- Long push rod in a sampling drill's stem. It carries a cam's stroke down to a hinged bit.
- Datum: the hinge axis, z up.
- Guides: square ways for a 4 × 4 mm bar. The lowest starts at z = 3.5.
- Hinge: a 2 mm pin through a tongue 1.62 mm thick.
- Top: an aluminium follower, 4 mm wide, overlaps it from z = 530 to 540. Its half of the joint is 1.8 mm thick, with M2 clearance holes at z = 532.5 and 537.5.
- A return spring hooks in at z = 6 with 0.4 mm wire.
- A bearing pin with a 2.02 mm shank is pressed into the outer face at z = 133.5.
- Load: 50 N along the rod, 1.5 mm each way at 100 rpm; up to 360 N sideways at the hinge.
- Soil touches it. 6 a year.

The guides want a plain 4 × 4 mm bar, so I saw it from drawn square stock, 542 mm long, and machine only its ends and holes. Stainless 303 stands the soil and cuts well at this size.

The fork is 1.7 mm wide, 0.08 more than the tongue, and 5.2 mm deep. It leaves two cheeks of 1.15 mm. The sideways 360 N bends them at the fork's root, 3.2 mm above the pin: 360 × 3.2 / (2 × 1.15 × 4² / 6) = 188 MPa, below the steel's yield of about 240. The guide takes over just above. The pin's hole is 1.98 mm, so the pin is tight here and the tongue turns on it.

At the top the bar is cut to 2.2 mm, which with the follower's 1.8 makes up the full 4 mm. Two M2 threads there need no nuts. A 0.5 mm hole takes the spring's hook.

The part in FreeCAD (millimetres):

```python
"""Member. x from the drill's axis, z from the hinge."""

import FreeCAD as App
import Part
from FreeCAD import Vector

LAP = (688.5, 698.5)
LAP_Y = 0.2
LAP_SCREWS = (691, 696)
PIN_D = 2
BAR, BAR_IN = 4, 2.4
BAR_MID, BAR_OUT = BAR_IN + BAR / 2, BAR_IN + BAR
HINGE_Z = 158.5
FORK_W = 1.7
SPRING_LEG = 6
SUPPORT_Z = 292
INWARD, ACROSS = Vector(-1, 0, 0), Vector(0, -1, 0)


def block(xs, ys, zs):
    return Part.makeBox(xs[1] - xs[0], ys[1] - ys[0], zs[1] - zs[0], Vector(xs[0], ys[0], zs[0]))


def holes(spots, d, depth, direction):
    return [Part.makeCylinder(d / 2, depth, Vector(*spot), direction) for spot in spots]


def slot(a, b, width, depth):
    """A round-ended slot between two centres."""
    r = width / 2
    a, b = Vector(*a), Vector(*b)
    side, end = Vector(0, r, 0), Vector(0, 0, r)
    wire = Part.Wire([
        Part.LineSegment(a + side, b + side).toShape(),
        Part.Arc(b + side, b + end, b - side).toShape(),
        Part.LineSegment(b - side, a - side).toShape(),
        Part.Arc(a - side, a - end, a + side).toShape(),
    ])
    return Part.Face(wire).extrude(INWARD * depth)


FORK_END, FORK_DEPTH = -2, 5.2  # the end from the hinge, the depth from that end

top = LAP[1] - HINGE_Z
member = block((BAR_IN, BAR_OUT), (-BAR / 2, BAR / 2), (FORK_END, top))
member = member.cut(block((BAR_IN, BAR_OUT), (LAP_Y, BAR), (LAP[0] - 0.1 - HINGE_Z, top)))
member = member.cut(slot((BAR_OUT, 0, FORK_END - 1), (BAR_OUT, 0, FORK_END + FORK_DEPTH - FORK_W / 2), FORK_W, BAR))

cuts = holes([(BAR_OUT, 0, SUPPORT_Z - HINGE_Z)], PIN_D, BAR, INWARD)
cuts += holes([(BAR_MID, BAR / 2, 0)], PIN_D - 0.02, BAR, ACROSS)
cuts += holes([(BAR_MID, BAR / 2, z - HINGE_Z) for z in LAP_SCREWS], 2, BAR, ACROSS)
cuts += holes([(BAR_MID + 1, BAR / 2, SPRING_LEG)], 0.5, 1.5, ACROSS)
for hole in cuts:
    member = member.cut(hole)

result = member.removeSplitter()
Part.show(result)
```
